- Job: clamp a ball nut lengthwise in the head of a hollow rotor, and turn with it at up to 3,000 rpm.
- Datum: the rotor's front end face, forward positive.
- Rotor: male M14 × 0.75 thread from −4 to 0 mm; undercut behind it to −5.5 mm, then a 16.5 mm head.
- Ball nut: 11 mm outside, 0.3 mm chamfer; its flat front face stands at +2.5 mm and must be held back.
- A 4 mm screw slides through the middle.
- Fixed surroundings: an 18 mm bore with an end wall at +4 mm.
- Forward load from the nut: 128 N in service, an estimated 600 N if the rod overruns into its stop.
- Tightened with a spanner before the rotor goes into its housing.
- Dry and lightly greased. 1,500 a year.

The cap has to pull on the nut's face, so it is a cup with an inward lip. I turn it from free-cutting steel and cut thread and lip face in one chucking, so that the lip bears squarely.

The lip's inner face is 6 mm from the mouth, which gives 3.5 mm of overlap on the rotor's thread. I tap 4.8 mm deep, 1.3 mm past the rotor's end, so the lip seats before the thread runs out. The thread is degreased and gets threadlocker, because the rotor reverses and a cap that backed off by two thirds of a turn would rub on the end wall.

The lip is 1 mm thick with a 7.5 mm hole, well clear of the screw. At 600 N, acting about 2.1 mm inside the wall, it bends with some 30 N mm per mm of rim, or 180 MPa. Cold-drawn bar bears that. Tightening bends the lip too: at a friction of 0.15, 1.2 N m on the spanner already clamps with some 600 N. That is the torque to use; twice as much would bring the lip close to yield.

Outside it is 17.2 mm, 0.4 mm clear of the bore all round, and 7 mm long, which leaves 0.5 mm to the end wall. Two flats, 16 mm across, take the spanner on the front half. The steel is blackened.

CAD program (build123d, mm):

```python
"""Nut cap. Its mouth is at z = 0. Its lip clamps the ball nut against the rotor's shoulder."""

from build123d import *

LEAD_IN = 0.3
EDGE = 0.2
CAP_M = 14
CAP_PITCH = 0.75
CAP_TAP_DEPTH = 4.8
CAP_D = 17.2
CAP_L = 7
CAP_FLATS = 16
CAP_LIP = 1
CAP_HOLE = 7.5
BASE = (Align.CENTER, Align.CENTER, Align.MIN)


def turned(profile):
    """The solid of revolution of an outline of (diameter, z)."""
    with BuildPart() as solid:
        with BuildSketch(Plane.XZ) as outline:
            with BuildLine():
                Polyline(*[(d / 2, z) for d, z in profile], close=True)
            make_face()
        revolve(outline.sketch, axis=Axis.Z)
    return solid.part


floor, core = CAP_L - CAP_LIP, CAP_M - CAP_PITCH
body = turned([(CAP_M + 2 * EDGE, 0), (CAP_D - 2 * LEAD_IN, 0), (CAP_D, LEAD_IN), (CAP_D, CAP_L - LEAD_IN), (CAP_D - 2 * LEAD_IN, CAP_L),
               (CAP_HOLE, CAP_L), (CAP_HOLE, floor), (core, floor), (core, CAP_TAP_DEPTH), (CAP_M, CAP_TAP_DEPTH), (CAP_M, EDGE)])
with BuildPart() as cap:
    add(body)
    with Locations((0, 0, CAP_L / 2)):
        with GridLocations(CAP_FLATS + CAP_D, 0, 2, 1):
            Box(CAP_D, CAP_D, CAP_L / 2, align=BASE, mode=Mode.SUBTRACT)

result = cap.part
```
